Three motor leads, 6.3 mm thick and carrying up to 189 A at 68 V, end on screws in an open box on a spraying drone's speed controller; this part closes the box and keeps the leads away from a spinning magnet ring. From the rotor's axis along the arm, and down from the box's top face: the box runs from 114 to 66 mm, is 64 mm wide, and narrows to 44 mm inside 84 mm. M3 threads lie at 99 mm, 26 mm either side. The leads leave the near end 12 mm apart, with axes 16.9 mm down. The ring has a 60 mm radius and its lower edge is 10 mm down. The controller's top stands 5 mm above the box. Expect mist and rinsing, and 1,600 pieces a year.

A lid over live terminals should insulate and not carry a flame, so I use PC-ABS of V0 grade. At 1,600 a year one small injection mould pays, and it can form the lead guide with the plate.

The plate is 2.5 mm thick and follows the box's outline. At the end near the rotor a wall turns down just outside the box. Its lower edge has three 6.4 mm hollows that sit over the leads like a comb. With the plate unbent, they stop the leads' tops 13.5 mm below the box's face, 3.5 mm under the ring. The wall's outer face is 63.3 mm from the axis, 3.3 mm clear of the ring.

Both screws are at the far end, and the comb sits 35.7 mm beyond them. A rib across the plate keeps it from bowing from side to side, but adds nothing along that reach, where the 2.5 mm plate works alone. I reckon it as a strip 44 mm wide (57.3 mm⁴, 2,300 MPa) that bears on the box 14.7 mm behind the screws. If the leads push up with 10 N in all, the comb rises by 10 × 35.7² × 50.4 / (3 × 2,300 × 57.3) = 1.6 mm, which leaves 1.9 mm under the ring. The rib is 2.5 mm high and ends level with the controller's top. The comb wall is drafted, and nothing needs a slide.

The lid sheds mist but does not seal the box: it has no gasket, and the comb is open below, so rinse water gets in and would reach bare live terminals. A gasket would still leave the comb open, so I cover the metal instead. The lugs' barrels lie only 0.7 mm above the box's floor, where a coat can't reach their undersides. So before the lugs go in, each barrel gets a heat-shrink sleeve, 0.5 mm thick, from the lug's flat palm to over the end of the lead's insulation. Once their screws are tight, and before the lid goes on, screws and lugs are coated with neutral-cure silicone rubber, as the acetic kind corrodes copper. The coat is 2 mm thick over the screw heads and runs on over the palms and onto the sleeves, so that no bare metal is left. It stays below the box's top face, so the lid lies flat. It needs about a day to cure before the box may get wet or live, and it can be cut away for service and is then renewed.

The part in CadQuery (millimetres):

```python
"""Terminal lid. Shuts the controller's terminal box; the comb at its end holds the three leads down, clear of the magnet ring.

x runs outward along the arm from the rotor's axis, so the box lies at negative x; z runs up from the arm tube's axis, and the box's top face is at z = 43.
The lid doesn't keep rinse water out: screws and lugs under it are coated with neutral-cure silicone rubber at assembly.
"""

import cadquery as cq

CLEAR = {3: 3.4, 4: 4.5, 5: 5.5, 6: 6.6}  # clearance holes
CLAMP_W = 64
ESC_TO = -66
ESC_TOP = 48
ESC_STEP_X, ESC_NOSE_X, ESC_NOSE_W = -114, -84, 44  # the terminal box lies beyond the step
PHASE_YS = (-12, 0, 12)
PHASE_LEAD_Z = 26.1
LID_Z = 43
LID_T = 2.5
LID_RIB = (-88, 2.5)
LID_SCREWS = ((-99, -26), (-99, 26))
LID_END = ESC_TO + 0.2 + LID_T


def whole(half):
    """A symmetric outline from its right half."""
    return [*half, *((-x, y) for x, y in reversed(half))]


def controller_plan(start, end):
    """The case seen from above, with its narrow nose."""
    return [(x, y) for y, x in whole([(CLAMP_W / 2, start), (CLAMP_W / 2, ESC_NOSE_X), (ESC_NOSE_W / 2, ESC_NOSE_X), (ESC_NOSE_W / 2, end)])]


(rib_x, rib_w), end = LID_RIB, LID_END

lid = (
    cq.Workplane("XY", origin=(0, 0, LID_Z))
    .polyline(controller_plan(ESC_STEP_X + 0.3, end))
    .close()
    .extrude(LID_T)
    .edges("|Z")
    .fillet(2)
)

rib = (
    cq.Workplane("XY", origin=(rib_x, 0, LID_Z + LID_T))
    .rect(rib_w, CLAMP_W - 2)
    .extrude(ESC_TOP - LID_Z - LID_T)
)

comb = (
    cq.Workplane("XY", origin=(end - LID_T / 2, 0, LID_Z))
    .rect(LID_T, ESC_NOSE_W - 4)
    .extrude(PHASE_LEAD_Z + 0.5 - LID_Z, taper=0.6)
)

leads = (
    cq.Workplane("YZ", origin=(ESC_TO, 0, 0))
    .pushPoints([(y, PHASE_LEAD_Z + 0.2) for y in PHASE_YS])
    .circle(6.4 / 2)
    .extrude(end + 1 - ESC_TO)
)

screws = (
    cq.Workplane("XY", origin=(0, 0, LID_Z - 1))
    .pushPoints(LID_SCREWS)
    .circle(CLEAR[3] / 2)
    .extrude(LID_T + 2)
)

result = lid.union(rib).union(comb).cut(leads).cut(screws)
```
